- A loose nut, shut in a spring-steel cage behind a rack rail; it takes a 10-32 UNF screw driven blind from the front.
- Datum: inner face of the cage's base, on the screw's axis.
- Cage space: 11.8 mm between the side walls at their feet, the walls leaning out 5°; 11.8 mm between the end tabs; 5.2 mm from base to shoulders. Bends at the base have a 0.6 mm inside radius.
- The nut is put in tilted, under one shoulder and past the other springy leg.
- It must float at least 0.25 mm each way, but not spin.
- In front of the shoulders lies the rail, with a 9.5 mm square hole. The nut pulls against the rail's left and right edges.
- Screw tip: 3.6 mm across, up to 1 mm off the nut's axis.
- Load: 2.6 kN clamp at 2.5 N m.
- Indoors, some damp; 2,000,000 a year.

At two million a year a nut former suits this shape: C10C wire is upset square, dished on both sides and pierced, then tapped and plated in black zinc. The die needs rounded corners, here 1.2 mm.

A width of 11.2 mm leaves 0.3 mm to each tab and still overlaps the rail hole by 0.85 mm a side when centred. The corners reach 14.8 mm across, so the tabs and walls stop it turning.

Thickness is 4.5 mm of the 5.2 mm available, to gain thread. The front countersink, 6.8 mm at 90°, catches a tip up to 1.6 mm off. The back one is a shallow 150°, so 3.2 mm of thread remains, sheared at roughly 67 MPa by the clamp.

A 25° chamfer on the back clears the cage's bends and helps the nut in. The front chamfer starts only at 12.4 mm diameter and so trims just the corners, which keeps the seat long.

The model, in FreeCAD:

```python
"""Square nut. z = 0 is its back, which lies 0 to 0.7 mm in front of the cage's base as the nut floats; +z points to the rail."""

import FreeCAD as App
import Part
from FreeCAD import Vector
from math import radians, sqrt, tan

THREAD_D = 4.826
NUT_W = 11.2  # at full float it still lies 0.45 behind the rail
NUT_H = 4.5  # as thick as the cage lets in, for the thread's sake
NUT_CORNER = 1.2
NUT_FACE_D = 12.4  # wide, for a long seat behind the rail
NUT_CHAMFER = 45
NUT_BACK_D = 10
NUT_BACK_CHAMFER = 25  # clears the cage's bends and leads the nut in
SINK_D = 6.8
SINK_ANGLE = 90  # steep enough for the screw's tip to draw the nut into line
BACK_SINK_ANGLE = 150  # shallow, to leave more thread


def nut_section(bore_d):
    """Half the nut's section, out to its corners, with both countersinks."""
    corner = NUT_W / sqrt(2)
    drop = (corner - NUT_FACE_D / 2) * tan(radians(NUT_CHAMFER))
    rise = (corner - NUT_BACK_D / 2) * tan(radians(NUT_BACK_CHAMFER))
    sink, back_sink = ((SINK_D - bore_d) / 2 / tan(radians(angle / 2)) for angle in (SINK_ANGLE, BACK_SINK_ANGLE))
    return [(bore_d / 2, back_sink), (SINK_D / 2, 0), (NUT_BACK_D / 2, 0), (corner, rise), (corner, NUT_H - drop),
            (NUT_FACE_D / 2, NUT_H), (SINK_D / 2, NUT_H), (bore_d / 2, NUT_H - sink)]


square = Part.makeBox(NUT_W, NUT_W, NUT_H, Vector(-NUT_W / 2, -NUT_W / 2, 0))
square = square.makeFillet(NUT_CORNER, [e for e in square.Edges if e.BoundBox.ZLength > NUT_H / 2])

points = [Vector(r, 0, z) for r, z in nut_section(THREAD_D)]
section = Part.Face(Part.makePolygon(points + points[:1]))
nut = section.revolve(Vector(0, 0, 0), Vector(0, 0, 1), 360).common(square)

result = nut
Part.show(result)
```
